Needed: the removable wall on the wearer's side of an exoskeleton's upper thigh unit, which gives access to a motor driver. Positions are ahead of and below the hip axis.

- The unit ends 70 ahead and 184 below.
- M4 screws from the unit's spacers: (62, 48), (62, 177), (34, 177).
- A sheet motor cover lies on the plate's inboard face up to 25 ahead, with M4 screws at 19 ahead, 68, 120 and 174 below.
- A cable post and guard take M4 screws at (62, 126) and (34, 126).
- The leg cable enters through a stock rubber grommet, made for a 25 mm hole in 3 mm sheet, at (47.5, 154).
- A disc 120 mm across turns round the hip axis just inboard and stays in place when the wall comes off.
- The leg's load runs elsewhere; this wall holds only the cover, post and guard.
- Left and right legs, 100 a year in all.

With only covers and a cable to hold, this can be plain sheet: 5052-H32, 3 mm thick as the grommet wants, laser cut and left flat.

The edge round the hip is an arc of 60.6 mm radius. It leaves 0.6 mm to the turning disc, so the plate lifts straight off with the joint whole. In front of the disc it runs on as a narrow tongue to 22 mm above the axis. The rear edge stops 12 mm ahead of the axis, which leaves 13 mm for the motor cover to lie on.

The three spacer screws pass through 4.5 mm holes. The five other screws go into self-clinching M4 nuts in 5.4 mm holes, which stand repeated opening better than threads cut in soft sheet. There are no bends or countersinks, so the same blank turned over serves the other leg.

CAD program (CadQuery, mm):

```python
"""Hip inner plate. From the hip axis X runs rearward and Y up, so places ahead and below are negative."""

from math import acos, atan2, hypot, tan
import cadquery as cq

DISC_R = 61
FRONT, PLATE_REAR, HALF_THIGH = -70, -12, 184
PLATE_TOP = 22
COVER_SCREW_X = -19
COVER_SCREWS = (68, 120, 174)
PILLARS = [(-62, -48), (-62, -177), (-34, -177)]
BLOCK_X, POST_Y, BLOCK_PITCH, LEG_CABLE_HOLE = -48, -126, 28, (-47.5, -154)
CABLE_POST_SCREWS = [(BLOCK_X + s * BLOCK_PITCH / 2, POST_Y) for s in (-1, 1)]
COVER_NUTS, CLINCH_HOLE = [(COVER_SCREW_X, -y) for y in COVER_SCREWS], 5.4  # self-clinching nuts M4
GROMMET_D = 25
CLEAR = {4: 4.5}

# the upper front edge runs from (FRONT, 10) along the tangent to the disc
touch = atan2(10, FRONT) - acos(DISC_R / hypot(FRONT, 10))
top_x = FRONT - (PLATE_TOP - 10) * tan(touch)

plate = (
    cq.Workplane("XY")
    .polyline([
        (top_x, PLATE_TOP),
        (FRONT, 10),
        (FRONT, -HALF_THIGH),
        (PLATE_REAR, -HALF_THIGH),
        (PLATE_REAR, PLATE_TOP),
    ])
    .close()
    .extrude(1.5, both=True)
)
plate = plate.edges("|Z").edges("<Y").fillet(4)
plate = plate.edges(cq.selectors.NearestToPointSelector((FRONT, 10, 0))).fillet(30)

# lifts off past the output disc, for the driver and its plugs
plate = plate.cut(cq.Workplane("XY").circle(DISC_R - 0.4).extrude(4, both=True))

result = (
    plate.faces(">Z").workplane(origin=(0, 0, 0))
    .pushPoints(PILLARS).hole(CLEAR[4])
    .pushPoints(CABLE_POST_SCREWS + COVER_NUTS).hole(CLINCH_HOLE)
    .pushPoints([LEG_CABLE_HOLE]).hole(GROMMET_D)
)
```
